A 19-tooth motor pulley drives a helicopter's rotor by a toothed belt. The pulley's teeth are cut from its free end, so whatever keeps the belt from climbing off there must be added afterwards. Datum: the end face of the teeth.

- Pulley: beyond the teeth a spigot of 12.04 mm stands out 6 mm. The 6 mm motor shaft runs on through it.
- Belt: its pitch line is at 9.07 mm radius and its back 0.8 mm further out.
- A fixed bearing begins 8 mm from the datum. Radially there are 25 mm.
- Speed: 14,200 rpm, without slipping or working loose.
- Load: light side rubbing by the belt; vibration, dust.
- Make 150 a year.

The part must stay put at 14,200 rpm without a screw that could unbalance it, so it is a plain turned ring pressed onto the spigot. The 12 mm bore gives 0.04 mm of interference.

A 2 mm disc alone would give a short seat that could tilt. A hub, 16 mm across, lengthens the seat to the spigot's full 6 mm and still leaves 2 mm to the fixed bearing.

The disc is 24 mm across, so it stands 2.1 mm above the belt's back. Its face is flat to 9.57 mm radius, then falls away by 0.5 mm toward the rim. A belt that comes in slightly high meets this cone and not a sharp edge. 6061-T6 turns easily and is light, and the second chucking cuts the cone.

The part in CadQuery (millimetres):

```python
"""Pulley flange."""

import math
import cadquery as cq

BELT_PITCH = 3
MOTOR_TEETH = 19
MOTOR_R = MOTOR_TEETH * BELT_PITCH / math.tau
PINION_HUB_D = 24
PINION_SPIGOT, PINION_FLANGE_T = 12, 2

flange = (
    cq.Workplane("XZ")
    .polyline([
        (PINION_SPIGOT / 2, 0),
        (MOTOR_R + 0.5, 0),
        (PINION_HUB_D / 2, 0.5),
        (PINION_HUB_D / 2, PINION_FLANGE_T),
        (8, PINION_FLANGE_T),
        (8, PINION_FLANGE_T + 4),
        (PINION_SPIGOT / 2, PINION_FLANGE_T + 4),
    ])
    .close()
    .revolve(360, (0, 0, 0), (0, 1, 0))
)

result = flange
```
